- End wall of a driverless carrier's welded chassis; it also holds the operating console. 40 a year.
- Datum: middle of the wall x = 0, floor z = 0, mm.
- Top plate: underside at z = 352. Corner walls join at 45°, their outer faces meeting this one at x = ±580. The lower edge must stay 50 clear of the floor.
- Console: its box reaches in through the wall, x = ±257, z = 77 to 300. Its frame lies on the outside, x = ±278, z = 56 to 320, with holes for M5 at x = ±268, z = 68 and 308.
- Two antennas with M12 sockets at x = ±345, z = 230.
- Two anti-tip feet in blocks on the inner face, x = ±530, z = 80 to 160. Each may push up with 7.5 kN, 35 behind the face, if a load is set down on the deck's end.
- Dry hall, knocks from trolleys.

A 6 mm S235 plate gives the M5 console screws a full thread without nuts. It is laser cut, then drilled and tapped flat in a jig, because that is easier than in the finished chassis.

The plate is 1155 long, 5 less than the outer face. Its inner edges then meet those of the corner walls and leave an open V for the outside weld. Along the top, six notches 130 long and 1 deep leave lands between them; only the lands touch the top plate, and there the stitch welds go.

The console opening, 520 × 231, clears the box by 3 to 4 mm. Only 13 mm of plate remains below it, behind the console's frame.

The feet are the weak point. 7.5 kN at 35 mm bends the plate locally with 0.26 kN m, so this needs a test, and the wall a look after any tip.

The model, in build123d:

```python
"""Front skin. x runs along the wall from its middle and y up from the floor, so the brief's z is y here; z points outward from the outer face, which lies on z = 0."""

import math
from build123d import *

WIDTH = 1480
CORNER = 160
SKIRT_Z = 60  # the skirt's lower edge above the floor
CHASSIS_Z = 360
SKIN = 6
TOP_T = 8
TOP_Z = CHASSIS_Z - TOP_T
MITRE = 2 * SKIN * math.tan(math.radians(22.5))  # the plates meet at their inner edges, for an outside corner weld
END_L = WIDTH - 2 * CORNER - MITRE
STITCH_PITCH = 186
STITCH_GAP = 130
SKIN_SEAM = 1
RECESS_W = 510
RECESS_Z = (80, 298)
CONSOLE_SCREWS = [(x, z) for x in (-268, 268) for z in (68, 308)]
ANTENNA_X = 345
ANTENNA_Z = 230
CUT = Mode.SUBTRACT


def holes(d, at):
    """Round holes in the sketch that is being built."""
    with Locations(*at):
        Circle(d / 2, mode=CUT)


def span(x0, x1, y0, y1, r=0, mode=Mode.ADD):
    """A rectangle by its edges, in the sketch that is being built."""
    with Locations(((x0 + x1) / 2, (y0 + y1) / 2)):
        if r:
            RectangleRounded(abs(x1 - x0), abs(y1 - y0), r, mode=mode)
        else:
            Rectangle(abs(x1 - x0), abs(y1 - y0), mode=mode)


def wall_plate(length, z0, z1, seam):
    """A wall's outline, with the open seams between its stitch welds along the top edge."""
    span(-length / 2, length / 2, z0, z1)
    with Locations((0, z1)):
        with GridLocations(STITCH_PITCH, 0, int(length // STITCH_PITCH), 1):
            Rectangle(STITCH_GAP, 2 * seam, mode=CUT)


ANTENNAS = [(-ANTENNA_X, ANTENNA_Z), (ANTENNA_X, ANTENNA_Z)]

with BuildPart() as skin:
    with BuildSketch():
        wall_plate(END_L, SKIRT_Z, TOP_Z, SKIN_SEAM)
        span(-RECESS_W / 2 - 5, RECESS_W / 2 + 5, RECESS_Z[0] - 7, RECESS_Z[1] + 6, 3, CUT)
        holes(5, CONSOLE_SCREWS)
        holes(12.5, ANTENNAS)
    extrude(amount=-SKIN)

result = skin.part
```
